This washable rack holds 24 round-tipped 2 mL tubes, 10.8 mm across, in a thermoshaker, and must warm them from 20 to 95 °C in 20 minutes, shaken at 37 m/s²; 2,000 a year. From its underside's centre, it sits, sometimes cold, on an 88 × 58 mm hot plate with coned pins at (−36, 0) and (18, 0), 9.95 mm across for 1.5 mm and 6.5 mm high, and holds 15 × 2 mm steel discs over magnets at (±36, ±18) and a 6 × 3 mm coding magnet at (51.5, 0). A skirt with a 107 × 71 mm opening rests on it at 4 mm, within a 118 × 82 mm deck opening, and a cover lies at 32 mm, with 6 × 4 tube holes at 18 mm pitch, a thermometer hole at (50.5, −18) and 7 mm bosses, 10 mm long, at (±18, ±18).

Heat enters through one flat face and has to reach 24 tubes, so the core is milled from 6061-T6 aluminium. It weighs about 0.47 kg, and heating it by 75 K in 20 minutes takes 0.47 × 900 × 75 / 1,200 = 26 W.

The wells are 11 mm across, which leaves 0.1 mm round a tube, and their bottoms are rounded like the tips. Between them stays 7 mm of metal.

The pin sockets are 10 mm across and 7 mm deep. One is a slot, 1 mm longer: a plate 75 K hotter than the core spreads its pins by 54 × 0.000023 × 75 = 0.09 mm, more than the 0.05 mm of play.

The discs' pockets are 2.3 mm deep, so the glued discs lie just under the face and the core meets the plate.

A 112 × 76 mm flange carries the skirt and, when centred, leaves 3 mm to the deck opening. Screws from below reach the cover's bosses through 4 mm webs, so the top stays closed.

CAD program (FreeCAD, mm):

```python
"""Block core."""

import math
import FreeCAD as App
import Part
from FreeCAD import Vector


def four(x, y):
    return [(i * x, j * y) for j in (-1, 1) for i in (-1, 1)]


MAGNETS = four(36, 18)
PINS = [(-36, 0), (18, 0)]
PIN_BORE = 10
HALL_X = 51.5
PITCH = 18
WELLS = [((i - 2.5) * PITCH, (j - 1.5) * PITCH) for j in range(4) for i in range(6)]
WELL_D, WELL_DEPTH, WELL_R, WELL_LEAD = 11, 30.8, 5, 0.5
BLOCK_H, SKIN = 34, 2
CORE, CORE_R, CORE_H, FLANGE, FLANGE_R, FLANGE_H = (106.4, 70.4), 4, BLOCK_H - SKIN, (112, 76), 6, 4
BLOCK_SCREWS, BOSS_L, BOSS_BORE, SCREW_SEAT = four(PITCH, PITCH), 10, 7.5, 18
KEEPER_D, KEEPER_T, CODE_D, CODE_T = 15, 2, 6, 3
SOCKET_L, SOCKET_LEAD, SOCKET_SLOT = 7, 0.5, 1  # one socket is a slot, for a cold block on a hot plate
THERMOMETER, THERMOMETER_D, THERMOMETER_L = (50.5, -PITCH), 3, 20
CLEAR = {3: 3.4, 4: 4.5, 6: 6.6}
HEAD_BORE = 6.5
GLUE = 0.1
POCKET = 0.3


def slab(size, r, z0, z1):
    """A rounded rectangle from z0 to z1."""
    box = Part.makeBox(size[0], size[1], z1 - z0, Vector(-size[0] / 2, -size[1] / 2, z0))
    upright = [e for e in box.Edges if abs(e.CenterOfMass.z - (z0 + z1) / 2) < 0.01]
    return box.makeFillet(r, upright)


def pegs(places, d, z0, z1, draft=0, d1=None):
    """Round pegs from z0 to z1, which narrow by the draft, or to d1."""
    h = abs(z1 - z0)
    d1 = d - 2 * h * math.tan(math.radians(draft)) if d1 is None else d1
    axis = Vector(0, 0, 1 if z1 > z0 else -1)
    if d1 == d:
        return [Part.makeCylinder(d / 2, h, Vector(x, y, z0), axis) for x, y in places]
    return [Part.makeCone(d / 2, d1 / 2, h, Vector(x, y, z0), axis) for x, y in places]


def drilled(places, d, z0, z1, point=140):
    """Blind holes that end in the drill's point."""
    tip = z1 + d / 2 / math.tan(math.radians(point / 2)) * (1 if z1 > z0 else -1)
    return pegs(places, d, z0, z1) + pegs(places, d, z1, tip, d1=0)


def slot(place, length, d, z):
    """The outline of a slot along x, with its arcs' centres length apart."""
    x, y = place
    x0, x1, r = x - length / 2, x + length / 2, d / 2
    return Part.Wire([
        Part.LineSegment(Vector(x0, y - r, z), Vector(x1, y - r, z)).toShape(),
        Part.Arc(Vector(x1, y - r, z), Vector(x1 + r, y, z), Vector(x1, y + r, z)).toShape(),
        Part.LineSegment(Vector(x1, y + r, z), Vector(x0, y + r, z)).toShape(),
        Part.Arc(Vector(x0, y + r, z), Vector(x0 - r, y, z), Vector(x0, y - r, z)).toShape(),
    ])


well_z = BLOCK_H - WELL_DEPTH
well = pegs([(0, 0)], WELL_D, well_z, CORE_H)[0]
well = well.makeFillet(WELL_R, [e for e in well.Edges if e.CenterOfMass.z < well_z + 0.01])
well = well.fuse(pegs([(0, 0)], WELL_D + 2 * WELL_LEAD, CORE_H, CORE_H - WELL_LEAD, 45)[0]).removeSplitter()

core = slab(FLANGE, FLANGE_R, 0, FLANGE_H)
core = core.fuse(slab(CORE, CORE_R, FLANGE_H, CORE_H)).removeSplitter()

cuts = [well.translated(Vector(x, y, 0)) for x, y in WELLS]
cuts += pegs(BLOCK_SCREWS, BOSS_BORE, CORE_H - BOSS_L, CORE_H)
cuts += pegs(BLOCK_SCREWS, CLEAR[3], 0, CORE_H)
cuts += pegs(BLOCK_SCREWS, HEAD_BORE, 0, SCREW_SEAT)
cuts += drilled([THERMOMETER], THERMOMETER_D, CORE_H, CORE_H - THERMOMETER_L)
cuts += pegs(MAGNETS, KEEPER_D + GLUE, 0, KEEPER_T + POCKET)
for d, depth, taper in (PIN_BORE, SOCKET_L, 0), (PIN_BORE + 2 * SOCKET_LEAD, 2 * SOCKET_LEAD, 45):
    d1 = d - 2 * depth * math.tan(math.radians(taper))
    outlines = [slot(PINS[0], SOCKET_SLOT, d, 0), slot(PINS[0], SOCKET_SLOT, d1, depth)]
    cuts.append(Part.makeLoft(outlines, True, True))
    cuts += pegs(PINS[1:], d, 0, depth, taper)
cuts += pegs([(HALL_X, 0)], CODE_D + GLUE, 0, CODE_T + POCKET)

for tool in cuts:
    core = core.cut(tool)

result = core.removeSplitter()
Part.show(result)
```
